- One of two parallel arms on a robot's tool that carry a resin casting mould from below; 8,000 a year.
- Datum: the tool flange's axis, with distances measured along the arm.
- Root: it lies across the end of a 60 × 60 mm aluminium post, from 120 to 180 mm.
- Mould: 785 mm long, from 235 to 1,020 mm, with its centre of mass at about 647 mm, as its oval opening lies nearer the post. It weighs 48 kg and rests on both arms equally.
- A locating pin with a 36 mm foot is welded on top, at 320 mm on one arm and at 790 mm on the other.
- A 10 mm cross plate is welded to the inner side, from 240 to 310 mm. Its upper face is 6 mm below the mould.
- Sag: at most 0.5 mm at 790 mm, relative to the root, so that the pin meets its recess.
- The robot carries it, so mass counts. Wet shop.

Sag decides the section. Half the mould weighs 235 N and acts 467 mm beyond the post. Square aluminium tube, 60 × 60 × 4 mm, has a second moment of area of about 447,000 mm⁴, and sags 0.38 mm at the far pin. A 40 mm tube with the same wall would sag about 1.45 mm. The bending stress is only 110,000 / 14,900 = 7 MPa, which also leaves room for the softer metal beside the welds.

The closed section resists twist when the tool rolls over, and its flat sides take post, pins and cross plate without fitted pieces. The 6 mm corner radius ends just where the cross plate begins.

The tube is 700 mm long, from 110 to 810 mm. It overhangs the post by 10 mm for a weld, and passes the far pin's centre by 20 mm. The mould may project beyond it.

Both arms are the same sawn length with no holes, so they need no sorting before the pins are welded on. Each weighs about 1.6 kg.

The part in CadQuery (millimetres):

```python
"""Fork tine. z runs along the arm, in the tube's middle, from the root end, which lies 110 mm from the flange's axis."""

import cadquery as cq

FORK_TUBE = (60, 60, 4, 6)
TINE_LENGTH = 700

size = FORK_TUBE
length = TINE_LENGTH

w, h, t, r = size
bore = (
    cq.Workplane("XY")
    .rect(w - 2 * t, h - 2 * t)
    .extrude(length)
    .edges("|Z")
    .fillet(r - t)
)
part = (
    cq.Workplane("XY")
    .rect(w, h)
    .extrude(length)
    .edges("|Z")
    .fillet(r)
    .cut(bore)
)

result = part
```
